- Foot of a robot arm: carries the first joint and lets the supply cable in sideways. Datum: the joint's axis and the mounting face, z = 0.
- Below: four M8 cap screws at 45°, 135°, 225° and 315°, and two 8 mm dowels at 90° and 270°, all on a 132 mm circle.
- Above: a flange with a 111.9 mm pilot that seats at z = 17. Its 116 mm rim begins at z = 22. Ten M4 screws on a 100 mm circle at ±30, 60, 90, 120 and 150°. An M3 screw enters the pilot radially at 0°, z = 19.3.
- At 180°: an M12 x 1.5 cable gland, 18.8 mm over its corners, which must clear the mounting surface.
- Inside: two plug pairs 22 mm either side of the axis, M3 earth screws at (-26, ±28) and a wire clip's M3 screw at (28, -7.5).
- Load: 231 N m, overturning or twisting.
- Indoors, splashes. 3,000 a year.

Nearly every surface is round about one axis, so I turn the base from 6061-T6 bar, then mill and drill it and anodise it. Anodising insulates, so the threads of the two earth screws and an 8 mm spot round each are masked and stay bare.

The flange drops into a socket of 112 mm bore, with its floor at z = 17. The lip stops 0.2 mm short of the rim above, so the floor takes the load and not the lip. Overturning toward 0° or 180° puts 231,000 x 43.3 / 10,000 = 1,000 N on each of the outermost M4s, where 10,000 mm² is the sum of all ten squared distances. Their threads are 8.5 mm deep.

An 88 mm bore leaves room for the plugs and a 14 mm wall for those threads. The floor is 3.5 mm thick, enough for short M3 screws.

Outside, a 149 mm rim slopes up to the 116 mm barrel. Four milled seats at z = 7 for the M8 heads flare outward. The 13 mm heads reach 72.5 mm from the axis, and the flat runs out to 73.2 mm. With seats at z = 8 the slope would drop below them at 70.7 mm, and 1.8 mm of each head would hang free. At 180° the rim is cut away 30 mm wide, so that the gland reaches the barrel. Its hole sits at z = 9.5, which keeps the gland's corners 0.1 mm off the bench. To seal against splashes the gland needs a flat all round, so the cut goes into the barrel, to 57.2 mm from the axis; that gives a flat 19.2 mm wide up the barrel and leaves 1.2 mm of lip. If the cut stopped at 58.2 mm, just clear of the barrel, then above about z = 13 the round barrel would fall up to 0.9 mm short of the gland's face.

The part in OpenSCAD (millimetres):

```openscad
// Base.

$fn = 96;

SHOULDER_HEIGHT = 89.2;
r = 58;  // barrel and port
out = 67.2;  // centre to output face
screw = 4;  // thread of the coupling screws
coupling_r = 50;
port_thread = 8.5;
LEAD_IN = 0.4;
PILOT_H = 5;
LIP = 2;
LIP_GAP = 0.2;
COUPLING_ANGLES = [for (side = [1, -1], a = [30:30:150]) side * a];
ALIGN_DEPTH = 2.7;
POST_HOLE = 3.2;
BASE_D = 149;
BASE_RIM = 6.5;
BASE_SLOPE = 13;
BASE_SEAT = 7;
BASE_BOLT_R = 66;
BASE_HOLE = 8.5;
BASE_NOTCH = 15;
BASE_FLARE = 30;
BASE_DOWEL = 8;
BASE_ROOM_D = 88;
BASE_FLOOR = 3.5;
GLAND_Z = 9.5;
GLAND_NOTCH = 30;
GLAND_SEAT = 57.2;  // from the axis: cuts a flat into the barrel, on which the gland seals all round
EARTH_SPOTS = [[-26, 28], [-26, -28]];
WIRE_CLIP_AT = [28, 0];
WIRE_CLIP_ARM = 7.5;
RUNNING = 0.03;
PITCH = 0.7;
eps = 0.01;

function polar(r, angle) = [r * cos(angle), r * sin(angle)];

// Evenly spaced places that straddle +X.
function circle_of(r, count) = [for (k = [0:count - 1]) polar(r, (k + 0.5) * 360 / count)];

BASE_H = SHOULDER_HEIGHT - out;
BASE_BOLTS = circle_of(BASE_BOLT_R, 4);
BASE_DOWELS = circle_of(BASE_BOLT_R, 2);
CLIP_SPOT = [WIRE_CLIP_AT[0], WIRE_CLIP_AT[1] - WIRE_CLIP_ARM];
coupling_spots = [for (a = COUPLING_ANGLES) polar(coupling_r, a)];

// Holes that go down from z = 0.
module drill(spots, d, depth) {
    for (spot = spots)
        translate([spot[0], spot[1], -depth])
            cylinder(d = d, h = depth + eps);
}

module tap(spots, size, depth) {
    drill(spots, size, depth);
    drill(spots, size - PITCH, depth + 1.6 * PITCH);
}

// A hole from the outside toward the axis.
module flank_drill(r, angle, z, d, depth) {
    rotate([0, 0, angle])
        translate([r - depth, 0, z])
            rotate([0, 90, 0])
                cylinder(d = d, h = depth);
}

module base_profile() {
    top = BASE_H - LIP_GAP;
    seat = BASE_H - PILOT_H;
    polygon([
        [0, 0],
        [BASE_D / 2 - 0.5, 0], [BASE_D / 2, 0.5],
        [BASE_D / 2, BASE_RIM],
        [r, BASE_SLOPE],
        // From the outside of the coupling's lip to the floor on which the flange seats
        [r, top - 0.3], [r - 0.3, top],
        [r - LIP + LEAD_IN, top], [r - LIP, top - LEAD_IN],
        [r - LIP, seat],
        [BASE_ROOM_D / 2 + 0.5, seat], [BASE_ROOM_D / 2, seat - 0.5],
        [BASE_ROOM_D / 2, BASE_FLOOR],
        [0, BASE_FLOOR]
    ]);
}

// A bolt's seat, which flares toward the rim.
module bolt_notch() {
    p = polar(BASE_NOTCH / 2, 90 + BASE_FLARE);
    q = p + polar(2 * BASE_NOTCH, BASE_FLARE);
    circle(d = BASE_NOTCH);
    polygon([[p[0], -p[1]], [q[0], -q[1]], q, p]);
}

module gland_notch() {
    translate([-GLAND_SEAT - GLAND_NOTCH / 2, 0])
        offset(r = 5)
            square(GLAND_NOTCH - 10, center = true);
}

module socket_holes() {
    translate([0, 0, BASE_H - PILOT_H])
        tap(coupling_spots, screw, port_thread);
    flank_drill(r + 1, 0, BASE_H - ALIGN_DEPTH, POST_HOLE, LIP + 1.5);
}

difference() {
    rotate_extrude($fn = 360)
        base_profile();

    for (a = [45:90:315])
        rotate([0, 0, a])
            translate([BASE_BOLT_R, 0, BASE_SEAT])
                linear_extrude(BASE_H)
                    bolt_notch();

    translate([0, 0, -eps])
        linear_extrude(BASE_H + 2 * eps)
            gland_notch();

    translate([0, 0, BASE_SEAT])
        drill(BASE_BOLTS, BASE_HOLE, BASE_SEAT + eps);
    translate([0, 0, BASE_SLOPE])
        drill(BASE_DOWELS, BASE_DOWEL + RUNNING, BASE_SLOPE + eps);
    flank_drill(r + 1, 180, GLAND_Z, 12, r + 2 - BASE_ROOM_D / 2);
    translate([0, 0, BASE_FLOOR])
        drill([each EARTH_SPOTS, CLIP_SPOT], 3, BASE_FLOOR + eps);
    socket_holes();
}
```
